This part closes one side of a hollow caster wheel on a robotic mower, and forms half of its tread.
- Datum: wheel axis and mid-plane.
- The other half is PA6. It meets this one at the mid-plane at 52 mm radius, and its own tread and side are 23 mm wide with a 7 mm edge radius. The pair should roll and look alike on both sides.
- A lip on that half, 48.9 to 50.3 mm in radius, stands 3 mm across the mid-plane.
- The fixed axle, 10 mm across, ends 20 mm from the mid-plane. A nut on it, 16 mm across flats, ends at 19.4 mm. Neither may touch while the wheel turns.
- It must keep out grass and water for life; the wheel is replaced whole.
- Load: its share of 180 N on the tread, and knocks from stones.
- 120,000 a year.

Nothing passes through this side, so it can be a plain closed bowl, and water has no way in past the axle's end.

It is moulded in PA6, like its partner, because the two are welded for life and the same plastic welds best. The wall is about 3 mm on the side and under the tread, and about 1.5 mm outside the rebate at the joint.

The side is slightly domed, from 23 mm at a radius of 38 mm to 24 mm in the middle. Inside, that leaves about 0.9 mm before the end of the standing axle. A flat side would touch it.

The tread repeats the other half's line with its 7 mm edge radius. At the joint a rebate 3.3 mm deep takes the 3 mm lip, with 0.1 mm to spare round it. The lip centres the cover during welding, and the spare depth lets the faces at the tread close.

The model, in OpenSCAD:

```openscad
// Caster cover.

$fn = 192;

WALL = 3;
CASTER_R = 52;
CASTER_W = 46;

half = CASTER_W / 2;
arc_steps = 24;

function unit(v) = v / norm(v);
function xy(p) = [p[0], p[1]];

// The points of an arc of radius r that rounds the corner at "at".
function corner(before, at, after, r) =
    let (
        a = unit(before - at),
        b = unit(after - at),
        h = acos(a * b) / 2,
        centre = at + unit(a + b) * r / sin(h),
        start = at + a * r / tan(h) - centre,
        end = at + b * r / tan(h) - centre,
        from = atan2(start[1], start[0]),
        to = atan2(end[1], end[0])
    )
    [for (i = [0 : arc_steps])
        let (t = from + (to - from) * i / arc_steps)
        centre + r * [cos(t), sin(t)]];

// A flat outline; the third number in a point is that corner's own radius.
function outline(points) =
    let (n = len(points))
    [for (i = [0 : n - 1])
        each points[i][2] > 0
            ? corner(xy(points[(i + n - 1) % n]), xy(points[i]),
                     xy(points[(i + 1) % n]), points[i][2])
            : [xy(points[i])]];

// A section of (r, z) points, revolved about z.
module turned(profile) {
    rotate_extrude()
        polygon(outline(profile));
}

// The outside and the inside of half a caster wheel, as (r, z, corner radius).
outside = [[CASTER_R, 0, 0], [CASTER_R - 1.5, half - 1, 7], [38, half, 0]];
within = [[38, half - WALL, 0], [CASTER_R - 4.3, half - 3.8, 4]];

module cover() {
    turned(concat(
        outside,
        [[0, half + 1, 0], [0, half + 1 - WALL, 0]],
        within,
        [[CASTER_R - 3.2, 3.3, 0], [CASTER_R - 1.7, 3.3, 0], [CASTER_R - 1.6, 0, 0]]
    ));
}

cover();
```
